- Stiff rim round the open side of a sheet-steel connection box, IP65.
- Datum: centre of the opening.
- Box: floor and roof are 368 mm apart over their outsides and 380 mm wide. The side walls' outer faces are 370 mm apart. The sheet is 2.66 mm, and the joint must be tight all round.
- In front: a flat gasket 16 mm wide, flush with the 380 x 368 mm outline, and a removable panel of the same size.
- The panel's M5 x 12 screws stand at x = 0, ±90 and ±180 with y = ±174, and at x = ±180 with y = 0. They reach 5.6 mm into the frame and are set in thread-locker.
- At least 330 x 325 mm must stay clear for connectors.
- 800 a year.

A gasket seals only against a flat face, and 2.66 mm sheet would warp in welding and hold little more than three turns of M5. So the rim is a separate ring, laser-cut from 6.35 mm S235 and welded to the box.

- It measures 380 x 368 mm outside and is 20 mm wide. That carries the 16 mm gasket and leaves 340 x 328 mm open.
- It stands 5 mm proud of each side wall, which gives the weld a ledge to lie on.
- The twelve M5 threads go right through. Screws that reach 5.6 mm stay within the 6.35 mm and get seven turns. The holes open into the box, and water can creep under a screw's head, so the thread-locker must also seal the threads. It is renewed each time the panel has been off.
- Threads are cut after welding, from smaller core holes, so that heat and spatter don't spoil them. Until then the core holes hold the ring while its edges are broken.

CAD program (build123d, mm):

```python
"""Box frame."""

from collections import namedtuple
from build123d import *

STOCK = 3
PITCH = {3: 0.5, 4: 0.7, 5: 0.8, 6: 1, 8: 1.25, 10: 1.5, 12: 1.75, 14: 2, 16: 2, 18: 2.5, 20: 2.5, 24: 3}
TAP_DRILL = {3: 2.5, 4: 3.3, 5: 4.2, 6: 5, 8: 6.8, 10: 8.5, 12: 10.2, 14: 12, 16: 14, 18: 15.5, 20: 17.5, 24: 21}
BOX_WIDTH = 380
BOX_BOTTOM = 4
BOX_TOP = 372
BOX_FRAME_T = 6.35
BOX_FRAME_WIDTH = 20
CUT = Mode.SUBTRACT


def revolved(profile):
    """A solid of revolution about z, from (diameter, z) corners; a third number rounds that corner."""
    with BuildPart() as solid:
        with BuildSketch(Plane.XZ) as half:
            Polygon(*[(c[0] / 2, c[1]) for c in profile], align=None)
            for d, z, radius in (c for c in profile if len(c) == 3):
                fillet(half.vertices().sort_by_distance((d / 2, z))[0], radius)
        revolve(axis=Axis.Z)
    return solid.part


Seat = namedtuple("Seat", "plane d rise cored lead bored", defaults=(0, 0, False))  # a round face or bore: its height, the cast hole in it, its lead-in; bored to IT6
Groove = namedtuple("Groove", "plane d width")  # in a bore, from the plane outward
Pad = namedtuple("Pad", "plane length width rise")  # a flat with round ends
Flank = namedtuple("Flank", "plane length rise")  # an upright face along the plane's x, with the stock on its +y side
Holes = namedtuple("Holes", "plane spots d depth kind pitch", defaults=("drill", None))  # drill, tap, ream or spot (face); depth at the full size; pitch if fine


def drilling(holes):
    """The drill's size and its depth at full diameter."""
    if holes.kind == "tap":
        return holes.d - holes.pitch if holes.pitch else TAP_DRILL[holes.d], holes.depth + 3 * (holes.pitch or PITCH[holes.d])
    return (holes.d - (0.5 if holes.d > 13 else 0.2), holes.depth + 2) if holes.kind == "ream" else (holes.d, holes.depth)


def machine(features):
    """Cuts faces, seats and holes from the part in hand."""
    faces, taps, drills = [], [], []
    for f in features:
        if isinstance(f, Seat):
            mouth = [(f.d, f.rise - f.lead), (f.d + 2 * f.lead, f.rise)] if f.lead else [(f.d, f.rise)]
            faces.append(f.plane.location * revolved([(0, 0), (f.d, 0), *mouth, (0, f.rise)]))
        elif isinstance(f, Groove):
            faces.append(Solid.make_cylinder(f.d / 2, f.width, f.plane))
        elif isinstance(f, Flank):
            faces.append(f.plane.location * Pos(-f.length / 2, 0) * Solid.make_box(f.length, STOCK + 1, f.rise))
        elif isinstance(f, Pad):
            with BuildSketch(f.plane) as flat:
                SlotOverall(f.length, f.width)
            faces.append(extrude(flat.sketch, amount=f.rise, dir=f.plane.z_dir, mode=Mode.PRIVATE))
        else:
            d, depth = drilling(f)
            step = [(f.d, -f.depth), (d, -f.depth)] if d < f.d else []
            hole = revolved([(0, 1), (f.d, 1), *step, (d, -depth), (0, -depth - 0.3 * d * (f.kind != "spot"))])
            (taps if f.kind == "tap" else drills).extend(f.plane.location * Pos(*spot) * hole for spot in f.spots)
    for cutters in (faces, taps, drills):
        if cutters:
            add(cutters, mode=CUT)


BOX_HEIGHT = BOX_TOP - BOX_BOTTOM
FRAME_HOLES = [(i * (BOX_WIDTH - BOX_FRAME_WIDTH) / 4, j * (BOX_HEIGHT - BOX_FRAME_WIDTH) / 2) for i in range(-2, 3) for j in (-1, 0, 1) if j or abs(i) == 2]
BOX_FRAME_JIG = [Holes(Plane.XY.offset(BOX_FRAME_T), FRAME_HOLES, 5, BOX_FRAME_T + 2, "tap")]

with BuildPart() as frame:
    with BuildSketch():
        RectangleRounded(BOX_WIDTH, BOX_HEIGHT, 2)
        RectangleRounded(BOX_WIDTH - 2 * BOX_FRAME_WIDTH, BOX_HEIGHT - 2 * BOX_FRAME_WIDTH, 6, mode=CUT)
    extrude(amount=BOX_FRAME_T)
    machine(BOX_FRAME_JIG)

result = frame.part
```
